Two of these hold a pallet above the deck of a training platform, where a robot arm sets down workpieces. Measured from the centre of the part's lower face, a 6 mm base plate lies beneath and the pallet's underside must be 90 mm up. Both neighbours are fixed by M5 screws at y = ±20 mm, on the part's middle plane: those from below enter 10 mm and those from above 9.5 mm. The pallet is 120 mm deep in y, and the part may not stand out beyond it. A trainee or the arm may push the pallet sideways with 100 N, 102 mm above the lower face, shared by both. Indoor use; 400 a year.

Four threads in line with the length suggest an extrusion with cores. A 20 × 100 mm T-slot section has a core every 20 mm, so the screws at ±20 mm fall on two of them. The 4.2 mm cores are already the tapping size for M5. I saw the 6063-T6 section to 90 mm, tap two cores 12 mm deep at each end in a jig, and anodise it.

The 100 mm width stays inside the pallet's 120 mm. The weak direction is across the 20 mm side. Taken as a plain cantilever, one post sees 50 N × 102 mm = 5100 N·mm. Levering on an edge 10 mm from the screws, that is 510 N, or 255 N for each M5 screw, far below its preload.

The model, in FreeCAD:

```python
"""Stand post."""

import FreeCAD as App
import Part
from FreeCAD import Vector

# T-slot series 20
CELL = 20
SLOT = [(3, 0), (3, 1.7), (5.4, 1.7), (5.4, 3.3), (2.7, 6)]
VOID = [(2.9, 8.3), (2.9, 6), (6.1, 2.7)]
CORE = 4.2
POST_X = 80
POST_H = 90
POST_CELLS = 5
STAND_SCREWS = [(x, y) for x in (-POST_X, POST_X) for y in (-20, 20)]


def bar(points, length):
    """A prism along x, centred on the origin, through corners (y, z)."""
    corners = [Vector(-length / 2, y, z) for y, z in points]
    face = Part.Face(Part.makePolygon(corners + corners[:1]))
    return face.extrude(Vector(length, 0, 0))


def slot_profile(cells):
    """Outline and hollows of a T-slot extrusion that lies flat, so many cells wide."""
    half, centres = CELL / 2, [CELL * (k - (cells - 1) / 2) for k in range(cells)]
    groove = [(-w, d) for w, d in SLOT] + SLOT[::-1]
    side = [(c + w, d - half) for c in centres for w, d in groove]
    side += [(cells * half, -half)]
    side += [(cells * half - d, w) for w, d in groove]
    side += [(cells * half, half)]
    quarter = VOID + [(w, -h) for w, h in VOID[::-1]]
    hollow = quarter + [(-w, -h) for w, h in quarter]
    voids = [[(c + half + w, h) for w, h in hollow] for c in centres[:-1]]
    return side + [(-x, -y) for x, y in side], voids, centres


def extrusion(cells, length):
    """A T-slot extrusion along x, centred on the origin."""
    rim, voids, centres = slot_profile(cells)
    hollows = [bar(v, length) for v in voids]
    cores = [Part.makeCylinder(CORE / 2, length, Vector(-length / 2, c, 0), Vector(1, 0, 0)) for c in centres]
    return bar(rim, length).cut(hollows + cores)


def make_stand_post():
    post = extrusion(POST_CELLS, POST_H)
    # M5 threads, 12 deep, in the core bores at both ends
    taps = [
        Part.makeCylinder(5 / 2, 12, Vector(end * POST_H / 2, y, 0), Vector(-end, 0, 0))
        for end in (-1, 1)
        for _, y in STAND_SCREWS[:2]
    ]
    return post.cut(taps)


result = make_stand_post()
Part.show(result)
```
